The closing catch of a folding camera swings on a hinge, and this is the hinge's fixed half, mounted on the box's cherry top board, 8 mm thick. The datum is the hinge axis, a 2 mm pin lying 2 mm above the board and 2.5 mm behind its front edge. The swinging half is 20 mm wide and has three knuckles about 3.8 mm long, at the middle and at 8 mm to each side. Behind the axis the board is free for 29 mm. Lifting the closed camera by its handle pulls the pin forwards, along the board, with up to 20 N. The job is 200 a year, for outdoor use.

The 1 mm left between pin and board sets the sheet: 1 mm brass, laser-cut and curled round the pin, with no solder and no milled block. Two knuckles, each 3.8 mm wide, stand 4 mm either side of the middle and fill the gaps in the swinging half with 0.2 mm on each side.

The pull tries to unroll the curls. With the pin 1.5 mm above the middle of the sheet, 20 x 1.5 = 30 N mm bends 7.6 mm of metal, or 24 MPa, far below what brass bears.

The leaf runs back 18 mm from the axis and takes two 2.2 mm screws, 10 mm apart and 13 mm behind the pin, clear of the board's front edge. The load crosses them at 10 N each. The rear corners are rounded to 2 mm, and the part is chromed.

CAD program (CadQuery, mm):

```python
"""Catch base."""

import math

import cadquery as cq

LEAF_T = 1.0
PAN = (2.2, 6.5)
PIN_D = 2
CATCH_W = 20
CATCH_BASE_L = 18
KNUCKLE_Z = PIN_D / 2 + LEAF_T
CATCH_HOLES = [(-5, 13), (5, 13)]


def hinge_leaf(length, t, bore, gaps):
    """A leaf along +y whose knuckles curl up round the origin."""
    ri = bore / 2
    ro = ri + t
    c = math.sqrt(0.5)
    leaf = (
        cq.Workplane("YZ")
        .moveTo(ri, 0)
        .lineTo(ro, 0)
        .threePointArc((-ro * c, ro * c), (0, -ro))
        .lineTo(length, -ro)
        .lineTo(length, -ri)
        .lineTo(0, -ri)
        .threePointArc((-ri * c, ri * c), (ri, 0))
        .close()
        .extrude(CATCH_W / 2, both=True)
    )
    cutters = (
        cq.Workplane("XY")
        .pushPoints([(k * CATCH_W / 5, 0) for k in gaps])
        .box(CATCH_W / 5 + 0.2, 5, 5)
    )
    return leaf.cut(cutters)


holes = (
    cq.Workplane("XY")
    .pushPoints(CATCH_HOLES)
    .circle((PAN[0] + 0.2) / 2)
    .extrude(-KNUCKLE_Z)
)

result = (
    hinge_leaf(CATCH_BASE_L, LEAF_T, PIN_D, (-2, 0, 2))
    .faces(">Y")
    .edges("|Z")
    .fillet(2)
    .cut(holes)
)
```
